- Joins the two crossing arms on one side of a scissor lift and lets them turn through about 70 degrees against each other.
- Datum: the inner arm's inboard face. The inner arm and its boss have a 40 mm bore from 0 to 50 mm. The outer arm, with a 40 mm bronze bush, lies from 55 to 80 mm.
- The pin stays still in the inner arm and turns in the bush.
- A 6 mm locking plate lies on the datum face, its straight edge 15.2 mm from the pin's axis.
- Radial load: 18 kN at worst, with the deck resting on its service props.
- Room: 20 mm inboard of the datum, 30 mm outboard of the outer arm.
- The bush must be greased from the outboard side, in oily dust.
- 60 a year.

The load acts in the middle of the bush, 17.5 mm beyond the boss. Bending is 18,000 x 17.5 / 6,283 = 50 MPa, so strength is easy and wear decides the material. I turn the pin from 42CrMo4, harden its skin and grind it to 39.95 mm, which leaves 0.05 mm for grease. Pressure on the bush is 18,000 / (40 x 25) = 18 MPa.

A 54 mm head, 6 mm thick, keeps the outer arm on the pin and leaves it 0.5 mm of end play on that side. The other end stands 14 mm out of the inner arm. A slot there, 6.4 mm wide and 5 mm deep, takes the locking plate, which stops the pin from turning or creeping out.

Grease enters through the head. A 5 mm bore leads to a 4 mm cross hole at 67.5 mm, the middle of the bush. The head and the nose stay soft, so the nipple's thread can be tapped.

CAD program (CadQuery, mm):

```python
"""Centre pin."""

import cadquery as cq

SEAM_X = 365  # outer face of a frame side, where the corner covers begin
SIDE_T = 10
WELL_X = SEAM_X - SIDE_T
ARM_T = 25
FINGER_GAP = 30  # EN 1570-1: between the arms, and from them to tracks and cylinders
TRACK_W = 40
OUTER_X = WELL_X - TRACK_W - FINGER_GAP - ARM_T  # the arms' inboard faces
INNER_X = OUTER_X - FINGER_GAP - ARM_T
CENTRE_PIN_D = 40
PIN_PLAY = 0.05
PIN_NOSE = 14
PIN_FLAT = 5
END_PLAY = 0.5
KEEPER_T = 6

CENTRE_PIN_L, CENTRE_HEAD_D, CENTRE_HEAD_H = OUTER_X - INNER_X + ARM_T + END_PLAY, 54, 6
CENTRE_GREASE = OUTER_X - INNER_X + ARM_T / 2
d = CENTRE_PIN_D
length = CENTRE_PIN_L
grease = CENTRE_GREASE

shaft = (
    cq.Workplane("XY", origin=(0, 0, -PIN_NOSE))
    .circle((d - PIN_PLAY) / 2)
    .extrude(PIN_NOSE + length)
    .faces(">Z")
    .workplane()
    .circle(CENTRE_HEAD_D / 2)
    .extrude(CENTRE_HEAD_H)
    .faces("<Z or >Z")
    .edges()
    .chamfer(1)
)

keeper_slot = (
    cq.Workplane("XY", origin=(d / 2, 0, -KEEPER_T - 0.2))
    .rect(2 * PIN_FLAT, d)
    .extrude(KEEPER_T + 0.4)
)
shaft = shaft.cut(keeper_slot)

mouth = length + CENTRE_HEAD_H
shaft = (
    shaft.faces(">Z")
    .workplane(origin=(0, 0, mouth))
    .cboreHole(5, 6, 8, depth=mouth - grease + 3)
)
cross_hole = cq.Workplane("YZ", origin=(0, 0, grease)).circle(4 / 2).extrude(d)

result = shaft.cut(cross_hole)
```
